Four hundred times a year a robot base needs its back closed: an opening 660 mm wide and 118 high, with mains and 24 V electronics behind it. Seen from behind, with x from the middle and z from the lower edge, a flat anodised aluminium plate 12 mm thick, earthed by a lead of its own, stands directly inside. It has three windows, 150 x 64, centred at x -200, 0 and 200 and z 56. The panel carries a 60 mm fan at x 0, z 56 (holes 50 square), a C14 mains inlet at x -230, z 56 (body 27.4 x 31.4, screws 36 apart) and a socket with an M16 thread at x 145, z 40. Cooling air must pass in and out, but fingers must not reach the blades. As metal round a mains inlet, the panel must be earthed. The room is indoor and dry.

The plate inside already gives stiffness, so a flat sheet is enough: 1.5 mm steel DC01, laser-cut with all its openings in one go, then zinc-plated. There are no bends. At 658 x 116 it stays 1 mm inside the base's outline all round.

Eight M4 screws sit at x ±100 and ±285, z 18 and 80. These places fall on solid metal between and beside the three windows. The screws also earth the panel through the plate. Zinc conducts but anodising doesn't, so the plate's eight threads must be masked from the anodising, or tapped after it.

Air passes through slots 40 x 4, too narrow for a finger. Eight lie over the fan and sixteen over the right-hand window. The second group has twice the area of the first, about 2,500 mm² against 1,250, so it doesn't throttle the fan. The inlet's cut-out is 28 x 32, which leaves 0.3 a side, and the socket's hole is 16.4.

CAD program (build123d, mm):

```python
"""Rear panel, lying on its inner face: x is as seen from behind, y is the height above the opening's lower edge (z in the brief), and z points out of the base."""

import math
from functools import cache
from build123d import *

UP = (0, 0, 1)
RIGHT = (1, 0, 0)
CUT = Mode.SUBTRACT


def grid(across, along):
    return [(a, b) for a in across for b in along]


def pair(pitch, middle=0):
    return (middle - pitch / 2, middle + pitch / 2)


def row(count, pitch, middle=0):
    return [middle + (k - (count - 1) / 2) * pitch for k in range(count)]


CLEAR = {3: 3.4, 4: 4.5, 5: 5.5, 6: 6.6, 8: 9}
BASE_W = 660
BASE_H = 118
CROSS_WINDOW_Z = 56
SHEET = 1.5
REAR_SCREWS = grid((-285, 100, -100, 285), (18, 80))
FAN_PITCH, INLET_X, INLET_CUT, INLET_PITCH, VENT_X = 50, -230, (28, 32, 2), 36, 215  # 60 mm fan, IEC 60320 C14 inlet
INLET_SCREWS = grid(pair(INLET_PITCH, INLET_X), (CROSS_WINDOW_Z,))
INTERLOCK_AT, GLAND_HOLE = (145, 40), 16.4  # M12 socket, with an M16 thread behind


def on_z(points, z=0):
    return [(a, b, z) for a, b in points]


def facing(points, out, frame=Location()):
    """A place at each point, with its z axis along out."""
    return [frame * Plane(p, z_dir=out).location for p in points]


def outline(corners, plane=Plane.XY, radius=0):
    """A sketch through corners (a, b) or (a, b, radius)."""
    with BuildSketch(plane) as sketch:
        Polygon(*[c[:2] for c in corners], align=None)
        radii = [c[2] if len(c) > 2 else radius for c in corners]
        for r in sorted(set(radii) - {0}):
            fillet([v for v in sketch.vertices() if any(own == r and math.dist(c[:2], (v.X, v.Y)) < 1e-4 for c, own in zip(corners, radii))], r)
    return sketch.sketch


def block(x, y, z, radius=0, mode=Mode.ADD):
    with BuildSketch(Plane((sum(x) / 2, sum(y) / 2, min(z)), RIGHT, UP)) as sketch:
        size = abs(x[1] - x[0]), abs(y[1] - y[0])
        RectangleRounded(*size, radius) if radius else Rectangle(*size)
    extrude(sketch.sketch, abs(z[1] - z[0]), mode=mode)


def turned(profile, mode=Mode.ADD):
    """A profile of (radius, z) revolved about Z."""
    revolve(outline(profile, Plane.XZ), Axis.Z, mode=mode)


def windows(points, plane, size, depth, mode=CUT):
    """Openings of (length, width, corner radius) at points of a plane, sunk behind it."""
    length, width, radius = size
    with BuildSketch(plane) as sketch:
        with Locations(*points):
            if not radius:
                Rectangle(length, width)
            elif 2 * radius < width:
                RectangleRounded(length, width, radius)
            else:
                SlotOverall(length, width)
    extrude(sketch.sketch, -depth, mode=mode)


@cache
def hole_shape(profile):
    with BuildPart() as shape:
        turned(profile)
    return shape.part


def holes(points, out, *steps, point=False, countersink=0):
    """Holes in a face that looks along out, by steps of (diameter, depth); point: they end in the drill's cone."""
    profile, z = [(0, 0)], 0
    if countersink:
        profile.append((countersink / 2, 0))
        z = (steps[0][0] - countersink) / 2
    for d, depth in steps:
        profile += [(d / 2, z), (d / 2, -depth)]
        z = -depth
    profile.append((0, z - point * d / 2 / math.tan(math.radians(59))))
    with Locations(*facing(points, out)):
        add(hole_shape(tuple(profile)), mode=CUT)


face = Plane.XY.offset(SHEET)
with BuildPart() as panel:
    block(pair(BASE_W - 2), (1, BASE_H - 1), (0, SHEET), 2)
    holes(on_z([*REAR_SCREWS, *grid(pair(FAN_PITCH), pair(FAN_PITCH, CROSS_WINDOW_Z))], SHEET), UP, (CLEAR[4], SHEET))
    windows(grid((0, *pair(48, VENT_X)), row(8, 7, CROSS_WINDOW_Z)), face, (40, 4, 2), SHEET)
    windows([(INLET_X, CROSS_WINDOW_Z)], face, INLET_CUT, SHEET)
    holes(on_z(INLET_SCREWS, SHEET), UP, (CLEAR[3], SHEET))
    holes(on_z([INTERLOCK_AT], SHEET), UP, (GLAND_HOLE, SHEET))

result = panel.part
```
